We need the upper half of the grip that holds a welding torch on a robot's wrist. The lower half exists.

The datum is the torch's axis, at the middle of the lower half's seat, with x toward the nozzle. The torch's shank has a hard plastic sleeve, 19.05 mm in diameter and 50 mm long, and the seat covers 35 mm of it. The lower half's top face lies 1 mm below the axis and is 36 mm wide. It has M4 threads at x = −11 and 7, 13.5 mm to each side. A pin in it sets the torch's angle.

A knock of 50 N at the nozzle's end, 56 mm off the axis, must not turn the torch. The torch is changed often, with a hex key. It is warm there, with spatter, and weight counts. 300 a year.

The knock gives 50 × 0.056 = 2.8 N m. With a friction of 0.15 on both sides of the shank, holding that takes 2.8 / (2 × 0.15 × 0.0095) = 980 N, which four M4 screws reach easily, even without the pin.

What matters is that they squeeze the shank and not the lower half. So the clamp's underside stays 1 mm above the axis, which leaves a 2 mm gap to the face below.

The block is 35 × 36 × 15 mm, as long as the seat and as wide as the lower half. A groove of 19.05 mm matches the sleeve and spreads the load over it. Above the groove 6.5 mm of metal remains. The 4.5 mm screw holes leave about 1.8 mm to the groove, the thinnest place.

It is milled from 6061-T6 flat bar in two set-ups, which needs no tooling. It is light, and it is tumbled and anodised because it is handled often.

The part in FreeCAD (millimetres):

```python
"""Torch clamp. The brief's datum, on the torch's axis at the middle of the seat, lies at x = 117.5 here; y points up and z across."""

import FreeCAD as App
import Part
from FreeCAD import Vector

CLEARANCE = {3: 3.4, 4: 4.5, 5: 5.5, 6: 6.6, 8: 9, 10: 11, 12: 13.5, 16: 17.5}
HOLDER_W = 36
CLAMP_X = (100, 135)
CLAMP_H = 15
CLAMP_GAP = 1
TORCH_SHANK = 19.05


def corners(size, at=(0, 0)):
    return [(at[0] + i * size[0] / 2, at[1] + j * size[1] / 2) for i, j in ((-1, -1), (1, -1), (1, 1), (-1, 1))]


# Block with its upright edges rounded
part = Part.makeBox(CLAMP_X[1] - CLAMP_X[0], CLAMP_H, HOLDER_W, Vector(CLAMP_X[0], CLAMP_GAP, -HOLDER_W / 2))
part = part.makeFillet(3, [e for e in part.Edges if abs(e.BoundBox.YLength - CLAMP_H) < 0.01])

# Seat for the torch, along X
seat = Part.makeCylinder(TORCH_SHANK / 2, CLAMP_X[1] - CLAMP_X[0] + 10)
seat.Placement = App.Placement(Vector(CLAMP_X[0] - 5, 0, 0), App.Rotation(Vector(0, 1, 0), 90))

# Clearance holes for the M4 clamp bolts, right through along Y
CLAMP_HOLES = [
    Part.makeCylinder(CLEARANCE[4] / 2, CLAMP_H + 2 * CLAMP_GAP, Vector(x, 0, z), Vector(0, 1, 0))
    for x, z in corners((18, 27), (sum(CLAMP_X) / 2 - 2, 0))
]

result = part.cut([seat, *CLAMP_HOLES])
Part.show(result)
```
